One half of the front support for a drone's hydrogen cylinder; the same piece, turned round, makes the other half. It also carries a satellite antenna.

The datum lies on the cylinder's axis: y outwards, z up.

- The cylinder has a radius of 110 mm.
- The upper face of the frame's top plate is at z = -125.5. The plate is 1 mm thick, and standoffs under it have M3 threads at y = 50 and 95.
- A strap 20 mm wide loops round an M4 screw at y = 116.5, z = 1.
- The antenna's base is at y = 224, z = -3. It has M3 threads 9 mm ahead and behind, and a neck 8 mm across and 8 mm long that ends in a 6.35 mm connector, pointing down. It weighs 25 g.
- A 6 mm gas hose passes from front to back at y = 114, z = -83.
- Cylinder, regulator and gas weigh 6.25 kg. Their centre of mass lies 30 mm ahead of the middle between the front and rear supports, which stand 212 mm apart, so the front one bears 64% of the load. At 3 g, that is 59 N on this half.
- The halves meet at y = 0.
- 100 a year, for outdoor use.

The load is only 59 N, but the shape is large, so the aim is stiffness with little material. Sintered PA12 allows a hollow body, which no cutter could reach into.

The saddle is 32 mm wide, to spread the load under the cylinder. It has two 2 mm faces, with a 1.5 mm skin and thin webs between them. Windows lighten it and let the loose powder out; one of them passes the gas hose. The places under screws, strap and antenna stay solid.

Each foot screw has a 4 mm seat and a 7 mm way above it for the driver. The outer horn is forked, so that the strap lies between two cheeks on its M4 screw.

The wing grows out of the flank in a long curve and ends in an 8 mm seat at y = 240. A 9 mm hole passes the antenna's connector. The half stops 0.15 mm short of the middle, which thins its end skin to 1.35 mm and leaves 0.3 mm between the two. Each can shift 0.2 mm on its foot screws, so hold them apart while these are tightened.

CAD program (build123d, mm):

```python
"""Front saddle. One of two halves, with the wing that carries a positioning antenna."""

from build123d import *

SUB = Mode.SUBTRACT
CLEAR = {2: 2.4, 3: 3.4, 4: 4.5}  # clearance holes
ARM_Z = 375  # arm axes above the floor
PLATE_T = 1
WALL_H = 35
ROOF_Z = ARM_Z + WALL_H / 2
DECK_Z = ROOF_Z + PLATE_T
SEAM_GAP = 0.15
SADDLE_W, SADDLE_Y = 32, (50, 95)  # width; screws into the standoffs
TANK_Z = 519
TANK_R = 110
SADDLE_HALF = 132
HORN_Y = 123
STRAP_PIN = (116.5, 1)
STRAP_W = 20
SADDLE_BASE = 4
SADDLE_WINDOWS = [[(116, -22, 3), (102, -58, 3), (118, -68, 3)], [(119, -77, 3), (98, -65, 3), (93, -73, 3), (122, -96, 4)],
                  [(123, -105, 3), (88, -79, 3), (79, -88, 3), (118, -119, 4), (124, -119, 2)], [(106, -119, 2), (73, -93, 3), (20, -119, 1)]]
SADDLE_FACE, SADDLE_SKIN = 2, 1.5  # a saddle is hollow between its two faces, and its bars are thin webs there
SADDLE_WEBS = [((93, -57), (131, -80)), ((84, -71), (131, -107)), ((70, -86), (119, -124))]
WING_Y, WING_Z, WING_T, GNSS_Y, GNSS_SCREWS = 240, -3, 8, 224, [(9, 0), (-9, 0)]
WING_WINDOW = [(121.5, -29, 1.5), (137, -33, 2), (123, -68, 1)]


def xy(z=0):
    return Plane.XY.offset(z)


def yz(x=0):
    return Plane.YZ.offset(x)


def xz(y=0):
    """Sketch x is X and sketch y is Z; the normal is -Y."""
    return Plane.XZ.offset(-y)


def outline(plane, *loops):
    """Polygons; a third number rounds that corner."""
    with BuildSketch(plane) as sketch:
        for loop in loops:
            with BuildLine():
                FilletPolyline(*[p[:2] for p in loop], radius=[p[2] if len(p) > 2 else 0 for p in loop], close=True)
            make_face()
    return sketch.sketch


def circles(plane, points, d):
    with BuildSketch(plane) as sketch:
        with Locations(*points):
            Circle(d / 2)
    return sketch.sketch


def pads(plane, points, w, h, r=0):
    with BuildSketch(plane) as sketch:
        with Locations(*points):
            if r >= min(w, h) / 2:
                SlotOverall(max(w, h), min(w, h), rotation=90 * (h > w))
            else:
                RectangleRounded(w, h, r) if r else Rectangle(w, h)
    return sketch.sketch


def about(centre, points):
    return [(centre[0] + x, centre[1] + y) for x, y in points]


WAY_D = 8
SADDLE_LOW = DECK_Z - TANK_Z


def saddle_plan(flank):
    z = STRAP_PIN[1]
    with BuildSketch() as plan:
        add(outline(xy(), [(0, SADDLE_LOW), (SADDLE_HALF, SADDLE_LOW), *flank, (HORN_Y, z + 6, 5), (TANK_R + 0.5, z + 6, 3), (TANK_R + 0.5, z - 8), (0, z - 8)]))
        Circle(TANK_R, mode=SUB)
    return plan.sketch


def saddle_hollow(flank):
    """It opens into the windows; the horn, the screws' seats and the antenna's seat stay solid."""
    with BuildSketch(yz()) as hollow:
        add(saddle_plan(flank))
        offset(amount=-SADDLE_SKIN)
        for a, b in SADDLE_WEBS:
            SlotCenterPoint((Vector(a) + Vector(b)) / 2, b, SADDLE_SKIN, mode=SUB)
        add(pads(xy(), [(STRAP_PIN[0], 0)], 20, 22), mode=SUB)
        add(pads(xy(), [(y, SADDLE_LOW) for y in SADDLE_Y], 12, 2 * SADDLE_BASE), mode=SUB)
        add(pads(xy(), [(GNSS_Y + 10, WING_Z)], 36, 3 * WING_T), mode=SUB)
    return hollow.sketch


def saddle(flank):
    """One side of a saddle with the given outer edge."""
    y, z = STRAP_PIN
    with BuildPart() as part:
        extrude(yz() * saddle_plan(flank), SADDLE_W / 2, both=True)
        extrude(saddle_hollow(flank), SADDLE_W / 2 - SADDLE_FACE, both=True, mode=SUB)
        extrude(outline(yz(), *SADDLE_WINDOWS), SADDLE_W, both=True, mode=SUB)
        extrude(pads(yz(), [(y, z + 3)], 16, 18), STRAP_W / 2 + 0.5, both=True, mode=SUB)  # fork for the strap
        extrude(circles(yz(), [STRAP_PIN], CLEAR[4]), SADDLE_W, both=True, mode=SUB)
        extrude(circles(xy(SADDLE_LOW), [(0, y) for y in SADDLE_Y], CLEAR[3]), SADDLE_BASE, mode=SUB)
        extrude(circles(xy(SADDLE_LOW + SADDLE_BASE), [(0, y) for y in SADDLE_Y], 7), TANK_R, mode=SUB)  # driver's way
    return part.part


under = WING_Z - WING_T
wing = [(134, -58, 25), (150, -28, 25), (180, under, 40), (WING_Y, under), (WING_Y, WING_Z), (182, WING_Z, 50), (135, -24, 12), (HORN_Y, -10)]
with BuildPart() as front:
    add(saddle(wing))
    split(bisect_by=xz(SEAM_GAP), keep=Keep.BOTTOM)
    extrude(outline(yz(), WING_WINDOW), SADDLE_W, both=True, mode=SUB)
    extrude(circles(xy(WING_Z), about((0, GNSS_Y), GNSS_SCREWS), CLEAR[3]), -WING_T, mode=SUB)
    extrude(circles(xy(WING_Z), [(0, GNSS_Y)], WAY_D + 1), -WING_T, mode=SUB)
    extrude(circles(xy(under), [(0, GNSS_Y - 16)], 6), WING_T / 2, mode=SUB)  # lets the powder out

result = front.part
```
